If a dust bag tears, something must keep the dirt out of the suction blower behind it. That is this filter's job. It stands upright against a partition, over the blower's inlet, a round hole of 30 mm.

Measured from the hole's centre: ribs that it can stand on are 36.5 mm below; the ribs of the cover above are 41 mm up; the chamber's front wall is 39 mm to one side; the bag's collar is 32 mm to the other. Five upright fins, 14 mm apart, hold the bag off it. Their edges stand 5.8 mm from the partition at the bottom and a little more higher up. They end 34 mm above the hole's centre.

Air is drawn through it toward the hole for a few seconds at a time, dry and at room temperature. The user lifts it out from above, without tools, to clean or replace it. We need 30,000 a year.

The part only has to pass air, catch dirt and stay over a hole, so a plain sheet of open-cell foam does it. A steel-rule die cuts it from the roll, and no mould is needed.

It is 5 mm thick. In the 5.8 mm slot between fins and partition it slides in and out freely, yet the fins keep it upright.

The sheet is 66 mm wide and 72 mm high. The room is 71 mm wide, so it can shift by 5 mm at most, and the 30 mm hole stays covered wherever it settles. In height it leaves 5.5 mm under the cover's ribs, so the shut cover doesn't press on it. But its top edge stands only 1.5 mm above the fins, too little to grip. Finger and thumb can't pinch it lower down either: the fins are 14 mm apart, a fingertip is 16 to 20 mm wide, and the partition is close behind. So the sheet as drawn can't be relied on to come out by hand, and must become 76 mm high. It then stands 76 - 36.5 - 34 = 5.5 mm above the fins, where the soft foam can be bent forward and pinched with cover and bag out, and it still leaves 1.5 mm under the cover's ribs. The corners are rounded to 3 mm so that they don't catch on the way down.

Nothing backs the foam over the hole itself. Whether the suction draws it in there must be tested with a clogged sheet.

The model, in FreeCAD:

```python
"""Blower filter, drawn lying flat: x is its width, y its height, and the origin is the sheet's own centre, not the hole's."""

import FreeCAD as App
import Part
from FreeCAD import Vector


def tile(u, v, wide, deep, thickness, r):
    sheet = Part.makeBox(wide, deep, thickness, Vector(u - wide / 2, v - deep / 2, 0))
    corners = [e for e in sheet.Edges if e.BoundBox.ZLength > thickness / 2]
    return sheet.makeFillet(r, corners)


result = tile(0, 0, 66, 72, 5, 3)
Part.show(result)
```
